We need the shaft that joins a gear at the back of a toy gearbox to a cam at its front. Measure from the front end.

- Cam, acetal: grips from 0 to 7 mm in a 2.49 mm bore, with clearance behind that.
- Idler gear: turns freely on the shaft from 14.4 to 17.2 mm, bore 2.6 mm. It goes on from the back.
- Last gear, acetal: pressed on from the back, with a blind bore of 2.29 mm from 17.4 to 21.7 mm. The bore's floor stops the press.

Cam hub and gear hub run in the case, so the shaft needs no bearings of its own. It turns at 13 rpm and carries at most 0.25 N·m, both ways, when an overload ratchet lets go. Greased, indoors, 200,000 a year.

At 0.25 N·m a smooth press fit in plastic would creep loose, so both ends are knurled, standing 0.1 mm proud, and bite into the acetal. Between its point and its step the thin end is 3.8 mm long, and there the plastic round the knurl sees 250/(π × 2.3² × 3.8/2) = 7.9 MPa in shear.

The shaft is 2.5 mm wire, 21.7 mm long, with the last 4.3 mm stepped down to 2.3. The step is there for assembly: the knurled tip measures 2.5 mm, so the idler's 2.6 mm bore passes over it and then runs on the plain length. Torsion in the tip is 16 × 250/(π × 2.3³) = 105 MPa, easy for this steel without hardening.

At this volume the piece is cut from wire, pointed and stepped in a header, and knurled, with no turning. Both ends have a 0.3 mm point to start the presses. Nickel plating keeps the running length smooth and free of rust.

The model, in CadQuery:

```python
"""Crank shaft, its front end at z = 0. Knurled at both ends; the knurls are not drawn. The idler passes over the thinner end, and runs on the plain length in front of it."""

import cadquery as cq

POINT = 0.3
CRANK_D = 2.5
CRANK_L = 21.7
CRANK_TIP = (2.3, 4.3)


def crank_profile():
    """Half section of the shaft. Points are (r, z)."""
    (tip_d, tip_l), r = CRANK_TIP, CRANK_D / 2
    return [(0, 0), (r - POINT, 0), (r, POINT), (r, CRANK_L - tip_l), (tip_d / 2, CRANK_L - tip_l + 0.2), (tip_d / 2, CRANK_L - POINT),
            (tip_d / 2 - POINT, CRANK_L), (0, CRANK_L)]


result = cq.Workplane("XZ").polyline(crank_profile()).close().revolve(360, (0, 0, 0), (0, 1, 0))
```
